- Third reduction gear in a robot vacuum's wheel drive: it takes torque from a small pinion and passes it to the wheel's gear.
- Turns on a fixed 2 mm steel pin. Heights are from its lower face.
- Driven by: 14 teeth, module 0.5, 20°, profile shift +0.3, centres 13.5 mm, heights −0.4 to 2.3. Ratio 14 to 40.
- Drives: 26 teeth, module 0.75, 20°, shift −0.3, centres 13.5 mm, heights 2.5 to 6.3. Ratio 10 to 26.
- Fixed bosses on the pin at −0.15 and 6.65 limit its length.
- Load: 0.058 N m when the tyre slips, in both directions; about 220 rpm.
- Greased, closed case; quiet running wanted.
- Two per robot, 200,000 a year.

Both gears go into one acetal moulding, so the torque needs no joint between them. Acetal runs on a steel pin with little grease.

The input wheel has 40 teeth and is 2.1 mm wide. The output pinion has 10 teeth of module 0.75, shifted by +0.3 to thicken their roots. At slip it carries 0.058 N m / 3.75 mm = 15 N over the mating gear's 3.8 mm face: 15 / (0.75 × 3.8) = 5.3 N/mm², or about 20 MPa at the root with a form factor of 3.7. The pinion is 4.4 mm long, so it covers that face at either end of the axial play.

Overall length is 6.5 mm, 0.3 less than the space between the bosses. The bore is 2.15 mm for free running. A ring recess 0.6 mm deep in the lower face takes the gate, so its stub cannot rub.

The model, in build123d:

```python
"""Wheel final cluster gear."""

from functools import cache
from math import acos, cos, degrees, pi, radians, sin, tan
from build123d import *

DRAFT = 0.6
MODULE, PRESSURE_ANGLE, SHIFT, BACKLASH = 0.5, 20, 0.3, 0.06
WHEEL_TEETH = (14, 40)
FINAL_MODULE, FINAL_TEETH, FINAL_FACE = 0.75, (10, 26), 3.8  # the wheel's last stage; all stages are greased
GEAR_STEP = 2.5
GEAR_FACE = 2.1
PIN_D = 2
CLUSTER_RECESS = (3, 7.6, 0.6)  # inner and outer radius, and depth; the gate is sunk in it
FINAL_H = GEAR_STEP + FINAL_FACE + 0.2
ADD = Mode.ADD
CUT = Mode.SUBTRACT


def polar(r, angle):
    return r * cos(radians(angle)), r * sin(radians(angle))


def outline(*corners, r=0):
    """A closed sketch through corners (x, y) or (x, y, fillet radius)."""
    with BuildSketch() as sketch:
        Polygon(*[corner[:2] for corner in corners], align=None)
        for corner in corners:
            if radius := corner[2] if len(corner) > 2 else r:
                fillet(sketch.vertices().sort_by_distance(corner[:2])[0], radius)
    return sketch.sketch


def pad(sketch, z0, z1, mode=ADD, draft=DRAFT, corner=0):
    """Extrudes a sketch that lies at z0; draft narrows it toward z1, where corner rounds its edges."""
    root = Plane((0, 0, z0), z_dir=(0, 0, z1 - z0))
    solids = [Solid.extrude(Pos(Z=z0) * face, (0, 0, z1 - z0)) for face in sketch.faces()]
    solids = [solid.draft(solid.faces().sort_by(Axis.Z)[1:-1], root, draft) if draft else solid for solid in solids]
    add([solid.fillet(corner, solid.faces().sort_by(Axis.Z, reverse=z1 < z0)[-1].edges()) if corner else solid for solid in solids], mode=mode)


def turned(*profile, mode=ADD):
    """Revolves a profile (radius, z) about z."""
    add(revolve(Plane.XZ * outline(*profile), Axis.Z, mode=Mode.PRIVATE), mode=mode)


def boss(d, z0, z1, mode=ADD, draft=DRAFT, corner=0):
    """A round boss or hole of diameter d at z0; draft narrows it toward z1, where corner rounds its edge."""
    turned((0, z0), (d / 2, z0), (d / 2 - abs(z1 - z0) * tan(radians(draft)), z1, corner), (0, z1), mode=mode)


def rod(d, z0, z1, mode=ADD):
    boss(d, z0, z1, mode, draft=0)


def bore(d, z0, z1):
    rod(d, z0, z1, CUT)


def gear_plan(teeth, pinion, module=MODULE):
    """Involute teeth. A pinion has a tooth on the x axis, a wheel a gap."""
    shift, angle = SHIFT if pinion else -SHIFT, radians(PRESSURE_ANGLE)
    pitch = module * teeth / 2
    base, tip, root = pitch * cos(angle), pitch + module * (1 + shift), pitch - module * (1.25 - shift)

    def half(r):
        roll = acos(min(base / r, 1))
        return degrees((pi / 2 + 2 * shift * tan(angle) - BACKLASH / module) / teeth + tan(angle) - angle - tan(roll) + roll)

    flank, step = (root, (root + tip) / 2, tip), 360 / teeth
    edges = []
    for k in range(teeth):
        middle = (k + 0.5 * (not pinion)) * step
        rising, falling = [polar(r, middle - half(r)) for r in flank], [polar(r, middle + half(r)) for r in reversed(flank)]
        edges += [Edge.make_three_point_arc(*rising), Edge.make_line(rising[2], falling[0]), Edge.make_three_point_arc(*falling),
                  Edge.make_line(falling[2], polar(root, middle + step - half(root)))]
    return Face(Wire(edges))


def wheel_cluster(teeth, module, high):
    hub, rim, deep = CLUSTER_RECESS
    with BuildPart() as part:
        pad(gear_plan(WHEEL_TEETH[1], False), 0, GEAR_FACE, draft=0)
        pad(gear_plan(teeth, True, module), GEAR_FACE, high, draft=0)
        turned((hub, 0), (rim, 0), (rim - 0.2, deep), (hub + 0.2, deep), mode=CUT)
        bore(PIN_D + 0.15, 0, high)
    return part.part


@cache
def make_final_cluster():
    return wheel_cluster(FINAL_TEETH[0], FINAL_MODULE, FINAL_H)


result = make_final_cluster()
```
